Each door leaf of a delivery robot hangs on two swinging arms. This part joins the leaf to the end of one arm and lets it turn there.

Datum: the upright pin axis, at the arm's mid-height.
- The arm's end is 14 mm across and 102 mm high over its bush flanges. The pin is 6 mm thick and held by clips outside this part.
- The leaf's flat inner panel lies 13 mm from the axis. Behind it, the leaf's outer skin has four screw bosses for 2.9 mm screws, 30 mm across and 82 mm up; the middle of their pattern lies 0.6 mm below the datum. A moulding stub in the middle of the pattern needs 8 mm kept free.
- Leaf and arm turn against each other by about 70°.
- A 150 N push on the shut leaf can fall on one fork. So can 70 N downward, from the leaf's weight and a hand on it.
- 8,000 a year, indoors.

The pin should be held above and below the arm, so the part is a U: a web on the panel and an ear at each end. I cut it from 2 mm S355 by laser, bend it twice and zinc plate it.

The ears stand 103.2 mm apart, which leaves 1.2 mm of play over the bush flanges. The upper ear rests on the arm, and the leaf hangs from it. Both pin holes are reamed in line after bending, to 6.03 mm, since bending alone would not keep them true. They are masked during plating.

The web is 44 mm wide and has four 3.4 mm holes at the bosses, with a 9 mm hole in the middle for the stub. Between the web and the arm's end 4 mm stay free, so the arm can swing.

With 70 N on one ear, 12 mm from the web's middle, the bend sees 840/29.3 = 29 MPa.

The model, in FreeCAD:

```python
"""Leaf fork. Origin on the leaf's pin, halfway between the ears: 0.6 mm below the arm's mid-height, since the upper ear rests on the arm. The hole in the middle of the web clears the stub of the door panel's gate."""

import FreeCAD as App
import Part
from FreeCAD import Vector

SIDES = (-1, 1)  # left and right, or down and up
SHEET_T = 2
SHEET_BEND = 2
LEAF_PIN = (70, -163)
PANEL_FACE = -176
ARM_H = 100
FORK_PLAY, FORK_W, FORK_PITCH, FORK_BORE, GATE_RELIEF = 1.2, 44, (30, 82), 6.03, 9
FORK_GAP = ARM_H + 2 + FORK_PLAY
CLEAR = {3: 3.4, 4: 4.5, 5: 5.5, 6: 6.6, 8: 9}


def grid(centre, dx, dy):
    """The corners of a dx by dy pattern; two points if one pitch is 0."""
    return sorted({(centre[0] + i * dx / 2, centre[1] + j * dy / 2) for i in SIDES for j in SIDES})


def block(back, front, half, r):
    """A block as wide as the fork, with its two back edges rounded."""
    box = Part.makeBox(FORK_W, front - back, 2 * half, Vector(-FORK_W / 2, back, -half))
    edges = [e for e in box.Edges if e.BoundBox.YMax < back + 0.01 and e.BoundBox.XLength > FORK_W - 0.01]
    return box.makeFillet(r, edges)


def holes(y, depth, *groups):
    """Round holes along y, from pairs of a diameter and its places."""
    return [Part.makeCylinder(d / 2, depth, Vector(x, y, z), Vector(0, 1, 0)) for d, places in groups for x, z in places]


back, half = PANEL_FACE - LEAF_PIN[1], FORK_GAP / 2 + SHEET_T
front = 8

fork = block(back, front, half, SHEET_BEND + SHEET_T).cut(block(back + SHEET_T, front, half - SHEET_T, SHEET_BEND))

# front corners of the ears
corners = [e for e in fork.Edges if e.CenterOfMass.y > front - 0.01 and abs(e.Length - SHEET_T) < 0.01]
fork = fork.makeFillet(8, corners)

fork = fork.cut(Part.makeCylinder(FORK_BORE / 2, 2 * half, Vector(0, 0, -half)))
for hole in holes(back, SHEET_T, (CLEAR[3], grid((0, 0), *FORK_PITCH)), (GATE_RELIEF, [(0, 0)])):
    fork = fork.cut(hole)

result = fork.removeSplitter()
Part.show(result)
```
